A mower's deck is lifted by two cross shafts, linked by tie rods so that they turn together. This piece is the fixed pivot between a shaft's crank and a tie rod's end. The crank is a 6.35 mm steel plate with a 10.3 mm hole; the rod end has a 14 mm wide ball with a 10 mm bore, its middle 17 mm from the crank's face, and an M10 lock nut 11.4 mm high is to hold it. If the deck jams while both actuators push, each rod carries 3 kN across the pivot. Four per machine, 2,000 a year, in wet grass.

A plain 10 mm pin from the crank would see 3 kN × 17 mm = 51 N·m, or about 520 MPa, and bend. So the stud has an 18 mm collar for the first 10 mm, welded to the crank's face, where the same moment gives 89 MPa. Beyond the collar only 7 mm of lever is left, and the 10 mm shank sees about 214 MPa, inside S355's yield.

The collar tapers to 14 mm where it meets the ball, so the rod end can tilt a little. A 10 mm spigot, as long as the crank is thick, locates the stud for welding.

The M10 thread covers the last 16 mm and starts 2 mm inside the ball, so the nut clamps before it runs out of thread. The stud is turned from bar, with the spigot in a second set-up, and all 28 mm of its shank beyond the collar, thread and plain part alike, is masked from the powder coat, as is the collar's end face. A coat of 0.06 mm or more would bring the plain part to at least 10.12 mm, and the ball's 10 mm bore wouldn't go over it.

The part in FreeCAD (millimetres):

```python
"""Tie stud. Welded into a crank; a nut clamps the rod end's ball against its collar."""

import FreeCAD as App
import Part
from FreeCAD import Vector

HEAVY = 6.35
PIN_D = 10
TIE_STAND = 10
ROD_END_W = 14

TIE_STUD_L = TIE_STAND + ROD_END_W + 14
profile = [(0, -HEAVY), (PIN_D, -HEAVY), (PIN_D, 0), (18, 0), (18, TIE_STAND - 2), (14, TIE_STAND), (PIN_D, TIE_STAND), (PIN_D, TIE_STUD_L - 1), (PIN_D - 2, TIE_STUD_L), (0, TIE_STUD_L)]

points = [Vector(d / 2, 0, z) for d, z in profile]
face = Part.Face(Part.makePolygon(points + points[:1]))
body = face.revolve(Vector(0, 0, 0), Vector(0, 0, 1), 360)

result = body
Part.show(result)
```
